Seals the screwed cover of a control box on a welding positioner, where grinding dust could reach mains and 24 V parts. Positions are from the cover's middle.

- Lie between a flat sheet-steel cover, 184 x 140 mm with 3 mm corners, and the box's open side.
- Seal on two lips, 17 mm wide, along the long sides, and on the bare edges of two 1.5 mm end walls, flush with the cover's ends.
- Fill a gap of 1 mm when the cover is closed.
- Let four M4 screws through at (±76, ±60) mm.
- Stay on the cover when it is taken off for service, and seal again afterwards.
- Keep the opening between the lips free, except close to the end walls.
- Air up to 40 °C, indoors.
- 1,000 a year.

Dust finds any joint, so the seal is one closed frame with no butted corners. It is die-cut from self-adhesive closed-cell foam: a steel-rule die cuts outline, window and holes in one stroke, and the adhesive keeps the frame on the cover.

The foam is 1.5 mm thick and is squeezed by a third, to 1 mm. That lets it follow slight waves in the folded sheet.

The outline matches the cover. Along the long sides the frame is 17 mm wide and covers the whole lip. At the ends the box offers only a 1.5 mm sheet edge, which presses into the foam. There the frame is still 10 mm wide, so that it holds its shape while being stuck down and has enough glued area. The window is 164 x 106 mm.

Four 5 mm holes clear the M4 screws by 0.5 mm all round and leave 4.5 mm of foam toward the window.

The model, in CadQuery:

```python
"""Cover gasket."""

import cadquery as cq

BOX_L = 184
BOX_H = 140
LIP = 17
COVER_HOLES = (152, 120)
GASKET_T = 1.5
GASKET_WINDOW = (BOX_L - 20, BOX_H - 2 * LIP)

result = (
    cq.Workplane("XY")
    .rect(BOX_L, BOX_H)
    .extrude(GASKET_T)
    .edges("|Z")
    .fillet(3)
    .cut(
        cq.Workplane("XY")
        .rarray(*COVER_HOLES, 2, 2)
        .circle(2.5)
        .extrude(GASKET_T)
    )
    .cut(cq.Workplane("XY").rect(*GASKET_WINDOW).extrude(GASKET_T))
)
```
